Along one side of a drone's 7 kg battery runs a rail that guides the pack down into the machine and lets it latch by itself. It lies flat on the case, 261 mm long between a foot and a head moulding, each held to its end by two M3 screws 17 mm apart. The machine's groove is 25.8 mm wide, with its floor 6.4 mm from the case. A sprung latch pin, 6 mm across and rounded by 1 mm at the edge of its tip, stands on the groove's centre line and reaches to 0.4 mm from the case; it must be pushed back as the pack comes down, and drop in 239 mm above the rail's lower end. A notch in the foot, 8.6 mm wide and cut in as far as the case, lets the pin reach that end. Allow 140 N of upward pull, grit, and daily use. Yearly need: 3,000.

A plain flat bar does nearly everything here, so I saw it from 25 x 6 mm stock in 6061-T6. That leaves 0.4 mm on each side in the groove and behind the rail.

The pin has to move back 5.6 mm. A ramp milled into the lower end does this: 8 mm wide, 15 degrees from the direction of travel, it starts with 0.5 mm of metal left at the case and reaches the outer face after about 20 mm. The pin's tip stands 0.1 mm nearer the case than that first metal, or 0.5 mm with the pack hard over toward the latch, and its rounded edge rides up over the step. The weight of the pack works the latch, and the user needn't touch it.

The catch is a 7.5 mm hole, so the 6 mm pin drops in despite small errors of height. Under 140 N the pin bears on 6 x 4.6 mm, leaving out its rounded edge: only 5 MPa. The end threads are M3, which leaves 1.5 mm of metal on either side in a 6 mm bar. Hard anodising resists the sliding and the pin's scrape.

CAD program (CadQuery, mm):

```python
"""Battery lock rail. Z is up from the battery's underside, 3 mm below the rail's lower end; the -Y face lies on the case."""

import math
import cadquery as cq

PITCH = 0.5
GUIDE_H = 39
GUIDE_CATCH = 17
LOCK_D = 6
SHELL_Z = (3, 264)
RAIL_W = 25
RAIL_T = 6
RAMP_W, RAMP_ANGLE = 8, 15  # the left rail pushes the latch back
RAIL_SCREWS = [end * (RAIL_W / 2 - 4) for end in (-1, 1)]


def slope(angle):
    return math.tan(math.radians(angle))


def drill_point(d):
    return d / 2 / slope(59)


def tapped_hole(d, depth):
    r = d / 2
    core, run = r - PITCH / 2, depth + 2 * PITCH
    return (
        cq.Workplane("XZ")
        .polyline([(0, 0), (r, 0), (r, depth), (core, depth), (core, run), (0, run + drill_point(2 * core))])
        .close()
        .revolve(360, (0, 0, 0), (0, 1, 0))
    )


RAMP = cq.Plane(
    origin=(0, 0.5 - RAIL_T / 2, SHELL_Z[0]),
    xDir=(1, 0, 0),
    normal=(0, math.cos(math.radians(RAMP_ANGLE)), -math.sin(math.radians(RAMP_ANGLE))),
)

rail = (
    cq.Workplane("XY", origin=(0, 0, SHELL_Z[0]))
    .rect(RAIL_W, RAIL_T)
    .extrude(SHELL_Z[1] - SHELL_Z[0])
)
rail = rail.cut(cq.Workplane(RAMP).rect(RAMP_W, 60).extrude(2 * RAIL_T))

screw = tapped_hole(3, 9)
for x in RAIL_SCREWS:
    rail = rail.cut(screw.translate((x, 0, SHELL_Z[0])))
    rail = rail.cut(screw.rotate((0, 0, 0), (1, 0, 0), 180).translate((x, 0, SHELL_Z[1])))

catch = (
    cq.Workplane("XZ", origin=(0, 0, SHELL_Z[1] - GUIDE_H + GUIDE_CATCH))
    .circle((LOCK_D + 1.5) / 2)
    .extrude(RAIL_T, both=True)
)
rail = rail.cut(catch)

result = rail
```
